In a robot arm, this piece turns the line of the arm by 90°, from an elbow joint into the forearm. Its datum is the centre of the joint's face, with z into the piece.

- Joint: 94 mm across, 70.9 mm spigot 2 mm high, ten M4 screws on an 81 mm circle reaching 10 mm in, 3 mm dowel midway between two of them standing 10 mm out.
- Forearm: 93.6 mm across; its face looks along x, centred at x = 50, z = 49 mm. Same spigot and circle; the screws reach 6 mm in and the dowel 2.5 mm.
- Either screw circle may be turned about its axis.
- Wires with plugs up to 10 mm across are led through.
- The joint's peak is 113 N m, in bending or twist.
- Painted arm, IP54, flush with its neighbours.
- 1,500 a year.

Two wide faces meet in a very tight corner, and the inside must stay open for wires. I sweep a round section 93.6 mm across through a quarter turn of 48 mm radius, only just more than the section's own radius of 46.8 mm.

The inside is wider than both mouths, so the piece is cast in A356 in a gravity die round a sand core, heat treated and milled on both faces. A 4 mm wall suits casting; in the round section, 113 N m gives only 113,000 / 24,200 = 5 MPa, before the tight corner raises it.

Each face has a flange 16 mm thick, since the drilled screw holes end 13.8 mm down. In the inner corner the holes from both faces would run into each other. Turning the joint's circle by 90° sets its holes between those of the forearm. The forearm's dowel hole stays short for the same reason: an 11 mm hole there would break into a joint screw's hole.

One hole sets the width of the wire way. In the inner corner the way curves across the flange, and at 67 mm wide it would break into the end of the joint's screw hole there by 0.4 mm, which would leave only the screw's thread to keep water out. So the way through both mouths is 63 mm wide; that leaves a wall of 1.6 mm at the hole's end, and the plugs still pass easily.

CAD program (CadQuery, mm):

```python
"""Passive elbow."""

from math import radians, tan
import cadquery as cq

WRIST_OFFSET = 147.5
PITCH = 0.7  # ISO 261
DRILL_POINT = 118
LEAD_IN = 0.4
DOWEL_D = 3
DOWEL_OUT = 2.5
GUIDE_OUT = 10
PORT_DEPTH = 3.2
BEND_LEDGE = 4  # keeps the wire way clear of the joint's screw hole in the inner corner
PORT_STEP = 0.2  # a port is this much slimmer than its barrel, on the radius

SHOULDER_CENTRE, SHOULDER_PORT = 81, 69
ELBOW_D, ELBOW_CENTRE = 94, 62
WRIST_CENTRE = 55.5

# coupling
FLANGE_T = 6
BOLT, BOLTS, BOLT_L, BOLT_PCD = 4, 10, 16, 81
SPIGOT = 71

LONG_PORT = 53  # of the middle wrist, so that the tool passes the forearm
BEND_IN = SHOULDER_PORT + SHOULDER_CENTRE + LONG_PORT + WRIST_CENTRE - ELBOW_CENTRE - WRIST_OFFSET
BEND_OUT, BEND_R = 50, 48
BEND_WALL, BEND_FLANGE = 4, 16


def revolved(corners):
    """A round piece from its half section (r, z), revolved about z."""
    return cq.Workplane("XZ").polyline(corners).close().revolve(360, (0, 0), (0, 1))


def point_length(d):
    return d / 2 / tan(radians(DRILL_POINT / 2))


def blind_hole(d, depth):
    """A drilled hole from z = 0 down, with the drill's point."""
    return revolved([(0, 0), (d / 2, 0), (d / 2, -depth), (0, -depth - point_length(d))])


def tapped_hole(d, depth, pitch=PITCH):
    """A thread from z = 0 down, drilled two pitches deeper."""
    core, drilled = d - pitch, depth + 2 * pitch
    return revolved([
        (0, 0), (d / 2, 0), (d / 2, -depth), (core / 2, -depth),
        (core / 2, -drilled), (0, -drilled - point_length(core)),
    ])


def coupling_socket(dowel):
    """What is cut from every face that takes a flange or a tube of this size: spigot bore, threads and dowel hole, from z = 0 down.
    The faces are closed with flange sealant."""
    r = SPIGOT / 2
    thread = tapped_hole(BOLT, BOLT_L - FLANGE_T + 2 * PITCH).val()
    threads = (
        cq.Workplane("XY")
        .polarArray(BOLT_PCD / 2, 180 / BOLTS, 360, BOLTS)
        .eachpoint(lambda loc: thread.moved(loc))
    )
    return (
        revolved([(0, 0), (r + LEAD_IN, 0), (r, -LEAD_IN), (r, -PORT_DEPTH), (0, -PORT_DEPTH)])
        .union(threads)
        .union(blind_hole(DOWEL_D + 0.1, dowel + 1).translate((BOLT_PCD / 2, 0, 0)))
    )


def bend(r):
    """A round section swept through the passive elbow's quarter turn."""
    path = (
        cq.Workplane("XZ")
        .moveTo(0, 0)
        .lineTo(0, BEND_IN - BEND_R)
        .tangentArcPoint((BEND_R, BEND_IN), relative=False)
        .lineTo(BEND_OUT, BEND_IN)
    )
    start = cq.Plane(origin=(0, 0, 0), xDir=(-1, 0, 0), normal=(0, 0, 1))
    return cq.Workplane(start).circle(r).sweep(path)


def bend_room():
    """The cored inside: narrow through both flanges, wide between them."""
    between = (
        cq.Workplane("XY")
        .box(200, 200, 200, centered=(False, True, False))
        .translate((BEND_OUT - BEND_FLANGE - 200, 0, BEND_FLANGE))
    )
    return (
        bend(ELBOW_D / 2 - PORT_STEP - BEND_WALL)
        .intersect(between)
        .faces("%PLANE").edges().fillet(2)
        .union(bend(SPIGOT / 2 - BEND_LEDGE))
    )


# toward the elbow joint and toward the forearm, z outward
# clocked so that the two screw circles pass each other
BEND_SOCKETS = (
    cq.Plane(origin=(0, 0, 0), xDir=(0, -1, 0), normal=(0, 0, -1)),
    cq.Plane(origin=(BEND_OUT, 0, BEND_IN), xDir=(0, 0, -1), normal=(1, 0, 0)),
)
BEND_DOWELS = (GUIDE_OUT, DOWEL_OUT)


def make_passive_elbow():
    elbow = bend(ELBOW_D / 2 - PORT_STEP).cut(bend_room())
    for socket, dowel in zip(BEND_SOCKETS, BEND_DOWELS):
        elbow = elbow.cut(cq.Workplane(obj=coupling_socket(dowel).val().moved(cq.Location(socket))))
    return elbow


result = make_passive_elbow()
```
